- Closes the top of an upright air receiver.
- Sits edge to edge on a cylinder of 450 mm outside and 442 mm inside diameter. The joint must carry the full wall, and it can only be reached from outside.
- Takes a socket with a 74 mm spigot on the vessel's axis, and one with a 31 mm spigot whose axis leans 23° from it. Both need 0.3 mm of play a side and must stay out of the most stressed zone.
- May rise up to 300 mm above its rim.
- Holds 11 bar, and 16.5 bar at test, with oily water inside. After 1 mm of rust it must stay under a third of its yield at 11 bar.
- 1,500 a year, plus 1,500 for the bottom with the same outline and only the central opening.

With 3,000 pressings a year of one outline, a drawing die is justified. The head is 4 mm P355, the same thickness as the cylinder's wall.

A half ball would carry pressure best, but with its flange it is 245 mm deep and needs a 660 mm disc. This shape is 120 mm deep from a disc of about 545 mm, so it draws more easily. The crown radius is 400 mm, the knuckle 55 mm and the straight flange 20 mm. With 1 mm rusted away, the knuckle sees 1.1 x 396 x 1.45 / (2 x 3) = 105 MPa against 118 allowed. Thinning in the draw must be measured.

The holes are 74.6 and 31.6 mm, pierced after forming so that they keep their shape. The crown reaches 29.5° from the pole and the outer hole ends at 25.3°, clear of the knuckle. A 3 mm outside bevel leaves a 1 mm root face, so a weld from outside can penetrate fully.

The model, in CadQuery:

```python
"""Top head. The same pressing, pierced once more for the gauge socket."""

from math import asin, cos, degrees, radians, sin, sqrt
import cadquery as cq

RADIUS = 225
WALL = 4  # as the cylinder's, which sees 61 MPa of hoop stress at 11 bar
CROWN_R = 400
KNUCKLE_R = 55
FLANGE_H = 20
BEVEL = 3  # each girth seam is drawn as the groove that its weld bead fills
END = {"thread": 59.61, "pitch": 2.309, "d": 77, "length": 22,
       "spigot": 74, "inset": WALL, "bevel": BEVEL}  # G2 crown port and drain, with a seat of 76 for a bonded seal
GAUGE = {"thread": 20.96, "pitch": 1.814, "d": 34, "length": 16,
         "spigot": 31, "inset": WALL, "bevel": BEVEL}  # G1/2 gauge port; the weld from inside fills the bevel
HOLE_PLAY = 0.6
GAUGE_TILT = 23  # opening and weld lie within 0.8 of the head's diameter
KNUCKLE_X = RADIUS - KNUCKLE_R
CROWN_ARC = degrees(asin(KNUCKLE_X / (CROWN_R - KNUCKLE_R)))
CROWN_Z = FLANGE_H - sqrt((CROWN_R - KNUCKLE_R) ** 2 - KNUCKLE_X**2)  # the crown's centre, from the rim


def on_crown(tilt):
    """A place on the outside of a head, tilt degrees from its pole, with z pointing out."""
    s, c = sin(radians(tilt)), cos(radians(tilt))
    return cq.Plane(origin=(CROWN_R * s, 0, CROWN_Z + CROWN_R * c), xDir=(c, 0, -s), normal=(s, 0, c))


def dome(inset):
    """The solid within a head's outer face, less inset."""
    crown_r = CROWN_R - inset
    arc = radians(CROWN_ARC)
    return (
        cq.Workplane("XZ")
        .moveTo(0, 0)
        .lineTo(RADIUS - inset, 0)
        .lineTo(RADIUS - inset, FLANGE_H)
        .tangentArcPoint((crown_r * sin(arc), CROWN_Z + crown_r * cos(arc)), relative=False)
        .tangentArcPoint((0, CROWN_Z + crown_r), relative=False)
        .close()
        .revolve(360, (0, 0, 0), (0, 1, 0))
    )


def make_bottom_head():
    outside, inside = dome(0), dome(WALL)
    hole = cq.Workplane(on_crown(0)).circle((END["spigot"] + HOLE_PLAY) / 2).extrude(-2 * WALL)
    return outside.faces("<Z").edges().chamfer(BEVEL).cut(inside).cut(hole)


pressing = make_bottom_head()
gauge_hole = cq.Workplane(on_crown(GAUGE_TILT)).circle((GAUGE["spigot"] + HOLE_PLAY) / 2).extrude(-2 * WALL)

result = pressing.cut(gauge_hole)
```
